A ceiling-hung picking robot has three drive brackets around its centre. This part ties them together and houses the cables.

Heights are from the shoulder axes, radii from the centre line; across counts from a foot's middle, to the right as seen from outside.
- Brackets: flat feet at radius 158, every 120°. Each has five M12 × 40 screws with 23 mm of grip, at (across, height) (±18, 48), (±18, 128), (0, 188), and 8 mm dowels standing 10 mm proud at (−28, 188) and (30, 88).
- A cable grommet for a 40 mm hole behind each foot, at height 86.
- Lid at height 230: six M5 screws on a 300 mm circle, and a 2 mm gasket ring of 290 mm outside diameter.
- From below: two M16 × 1.5 sockets and one 19 × 1 push-button.
- An M5 earth screw on bare metal.
- Load: up to 600 N m rocking a foot.
- Room: radius 170. IP54. 120 a year.

The hub has to hold three faces true to each other and keep splashes off the cables. A closed pot does both. I cast it in grey iron round a single core: 120 a year repay a pattern, and a welded pot would need stress relief before machining.

The wall is 24 mm as cast. At the top screw, where the pot is bored out, 18 mm remain behind the pad, enough for the 17 mm that an M12 × 40 enters. If one foot took all 600 N m, the top screw would see 600 / 0.14 = 4.3 kN, which is little for M12.

Rim and bore are turned, then the three pads are milled and drilled. The underside is faced too, so that the sockets and button seal, which leaves a 14 mm floor. The gasket lies in a 1.6 mm recess inside the lid screws, squeezed by a fifth. The bored wall near the top gives bare metal for the earth screw.

CAD program (CadQuery, mm):

```python
"""Base hub."""

import math
import cadquery as cq

THIRDS = (0, 120, 240)
PITCH = {2.5: 0.45, 3: 0.5, 4: 0.7, 5: 0.8, 6: 1, 8: 1.25, 10: 1.5, 12: 1.75, 16: 2}
CORE = {3: 2.5, 4: 3.3, 5: 4.2, 6: 5, 8: 6.8, 10: 8.5, 12: 10.2, 16: 14}
POINT = 118
LEAD_IN = 0.5
DOWEL_ROOM = 2  # under a dowel's end
DRAFT = 1
STOCK = 3  # on cast faces that are machined
HUB_R, HUB_TOP, HUB_LOW = 162, 230, 20
HUB_WALL, HUB_FLOOR, HUB_FILLET = 24, 16, 6
PAD_R, PAD_W = 158, 94
FOOT_SCREWS = [(-18, 48), (18, 48), (-18, 128), (18, 128), (0, 188)]  # M12
FOOT_DOWELS = [(-28, 188), (30, 88)]
ENTRY_D = 40
ENTRY_H = 86
FLOOR_SEAT = HUB_LOW + 2  # the underside is faced, so that its fittings seal
LEAD_SOCKETS, LEAD_THREAD = [(70, -15), (70, -45)], (16, 1.5)  # M12 panel sockets of the fourth axis, toward the wired arm
BUTTON_R = 40
BUTTON_THREAD = (19, 1)
HUB_BORE_R, HUB_BORE_L, EARTH_H = 140, 55, 215
RECESS_R = 145.5
RECESS_DEPTH = 1.6
LID_SCREW_R, LID_SCREWS, LID_SCREW_START, HUB_THREAD_L = 150, 6, 30, 11
TOWER_W = 82
DOWEL_D, DOWEL_L = 8, 20
DOWEL_DEPTH = DOWEL_L / 2 + DOWEL_ROOM
WIRED = 2  # the fourth axis, which turns the gripper, is wired along the arm on the third bracket, at 240 degrees


def polar(radius, angle):
    return radius * math.cos(math.radians(angle)), radius * math.sin(math.radians(angle))


def point_length(d):
    return d / 2 / math.tan(math.radians(POINT / 2))


def turned(*corners):
    """A solid of revolution about z through (radius, z) corners."""
    return cq.Workplane("XZ").polyline(corners).close().revolve(360, (0, 0, 0), (0, 1, 0)).val()


def drilled(d, depth):
    return turned((0, 0), (d / 2, 0), (d / 2, -depth), (0, -depth - point_length(d)))


def core_depth(d, depth):
    return depth + 3 * PITCH[d]


def tapped(d, depth):
    """A blind thread, drilled three pitches deeper."""
    core, deep = CORE[d], core_depth(d, depth)
    return turned((0, 0), (d / 2, 0), (d / 2, -depth), (core / 2, -depth), (core / 2, -deep), (0, -deep - point_length(core)))


def register(d, depth):
    """A flat-bottomed seat with its lead-in."""
    return turned((0, 0), (d / 2 + LEAD_IN, 0), (d / 2, -LEAD_IN), (d / 2, -depth), (0, -depth))


def hub_room():
    top, low = HUB_TOP + STOCK, HUB_LOW + HUB_FLOOR
    r = HUB_R - HUB_WALL
    low_r = r - (top - low) * math.tan(math.radians(DRAFT))
    room = turned((0, low), (low_r, low), (r, top), (0, top))
    return cq.Workplane(obj=room).faces("<Z").edges().fillet(HUB_FILLET)


def hub_drum():
    """The outside as cast, with stock on the rim and on the three pads."""
    top, height = HUB_TOP + STOCK, HUB_TOP + STOCK - HUB_LOW
    draft = height * math.tan(math.radians(DRAFT))
    sections = [
        cq.Sketch().rect(HUB_WALL, width).vertices().fillet(3).moved(cq.Location(cq.Vector(front - HUB_WALL / 2, 0, z)))
        for z, front, width in ((top, PAD_R + 2 * STOCK, PAD_W), (HUB_LOW, PAD_R + 2 * STOCK - draft, TOWER_W))
    ]
    pad = cq.Workplane("XY").placeSketch(*sections).loft()
    drum = cq.Workplane(obj=turned((0, HUB_LOW), (HUB_R - draft, HUB_LOW), (HUB_R, top), (0, top)))
    for angle in THIRDS:
        drum = drum.union(pad.rotate((0, 0, 0), (0, 0, 1), angle))
    # the upright corners between the pads and the cone
    corners = [
        e
        for e in drum.edges().vals()
        if e.BoundingBox().zlen > height / 2 and math.hypot(e.Center().x, e.Center().y) < HUB_R
    ]
    return drum.newObject(corners).fillet(3)


hub = hub_drum().cut(hub_room())
hub = hub.intersect(cq.Workplane("XY", origin=(0, 0, FLOOR_SEAT)).circle(2 * HUB_R).extrude(HUB_TOP - FLOOR_SEAT))

for angle in THIRDS:
    pad = cq.Plane((*polar(PAD_R, angle), 0), (*polar(1, angle + 90), 0), (*polar(1, angle), 0))
    hub = (
        hub.cut(cq.Workplane(pad).rect(2 * PAD_W, 3 * HUB_TOP).extrude(HUB_WALL))
        .cut(cq.Workplane(pad).pushPoints(FOOT_SCREWS).circle(12 / 2).extrude(-(HUB_WALL + 8)))
        .cut(cq.Workplane(pad).pushPoints(FOOT_DOWELS).eachpoint(drilled(DOWEL_D, DOWEL_DEPTH), True))
        .cut(cq.Workplane(pad).pushPoints([(0, ENTRY_H)]).eachpoint(register(ENTRY_D, HUB_WALL + 8), True))
    )

rim = cq.Plane((0, 0, HUB_TOP))
hub = (
    hub.cut(
        cq.Workplane(rim)
        .polarArray(LID_SCREW_R, LID_SCREW_START, 360, LID_SCREWS)
        .eachpoint(tapped(5, HUB_THREAD_L), True)
    )
    .cut(cq.Workplane(rim).circle(RECESS_R).extrude(-RECESS_DEPTH))
    .cut(cq.Workplane(rim).circle(HUB_BORE_R).extrude(-HUB_BORE_L))  # bare metal for the earth lug
)

# On the bored wall, opposite the first arm; x looks down.
earth_place = cq.Plane((0.1 - HUB_BORE_R, 0, EARTH_H), (0, 0, -1), (1, 0, 0))
hub = hub.cut(cq.Workplane(obj=tapped(5, HUB_THREAD_L).moved(cq.Location(earth_place))))

# Under the hub: the two sockets of the fourth axis, then the brake release.
under = cq.Plane((0, 0, FLOOR_SEAT))
sockets = cq.Workplane(under).pushPoints(LEAD_SOCKETS).circle(LEAD_THREAD[0] / 2).extrude(HUB_FLOOR)
hub = hub.cut(sockets.rotate((0, 0, 0), (0, 0, 1), THIRDS[WIRED]))
hub = hub.cut(cq.Workplane(under).center(BUTTON_R, 0).circle(BUTTON_THREAD[0] / 2).extrude(HUB_FLOOR))

result = hub
```
